The pin joins a folding quadcopter arm to its bracket. Distances count from the middle of the hinge, along its axis.

- Bracket: two cheeks with 3 mm reamed bores, from 10.75 to 16.5 mm on each side.
- Arm: two plastic bushes with 3.1 mm bores, from 6 to 10.5 mm on each side.
- A loose sleeve, 3.1 mm bore with a 5.2 mm countersunk mouth, lies between the bushes. The pin is pushed through it blind and may meet it 0.8 mm off the axis.
- Load across the pin: 164 N in flight. The blow when the arm springs open is estimated at 1 kN.
- The arm turns through 102°, outdoors, without grease.
- The pin must not creep out, and must come out again for repair.
- 80 a year.

The opening blow sets the material. Each bush passes on about 500 N, 2.5 mm from the cheek's face: 500 × 2.5 / 2.6 mm³ = 480 MPa. Annealed 420 stainless would yield at about 350, so the pin is hardened. It also resists rust without a coating that would change its fit.

The shank is ground to 2.98 mm, which slides into the 3 mm bores with 0.02 mm of play and runs smoothly in the bushes.

At 38 mm long, the pin stands 2.5 mm out of each side of the bracket. A groove there takes a standard 2.3 mm retaining clip, 0.1 mm clear of the cheek. Two clips hold the pin, and either one comes off for repair.

Both ends have a 0.4 mm chamfer. The tip is then 1.09 mm in radius and finds the sleeve's mouth, 2.6 mm in radius, with 1.5 mm to spare, more than the 0.8 mm it may be off.

The model, in build123d:

```python
"""Hinge pin."""

from build123d import *

PIN_D = 3
CLEVIS_W = 33
PIN_L, PIN_SHANK, PIN_CHAMFER, CLIP = CLEVIS_W + 5, PIN_D - 0.02, 0.4, (2.3, 6, 0.6)  # DIN 6799 clip: groove, outside, thickness
GROOVE_Z, GROOVE_W = CLEVIS_W / 2 + 0.1, CLIP[2] + 0.05

with BuildPart() as p:
    Cylinder(PIN_SHANK / 2, PIN_L)
    chamfer(p.edges().filter_by(GeomType.CIRCLE), PIN_CHAMFER)
    with BuildSketch(Plane.XZ):
        with Locations((CLIP[0] / 2 + 0.5, 0)), GridLocations(0, 2 * GROOVE_Z + GROOVE_W, 1, 2):
            Rectangle(1, GROOVE_W)
    revolve(axis=Axis.Z, mode=Mode.SUBTRACT)

result = p.part
```
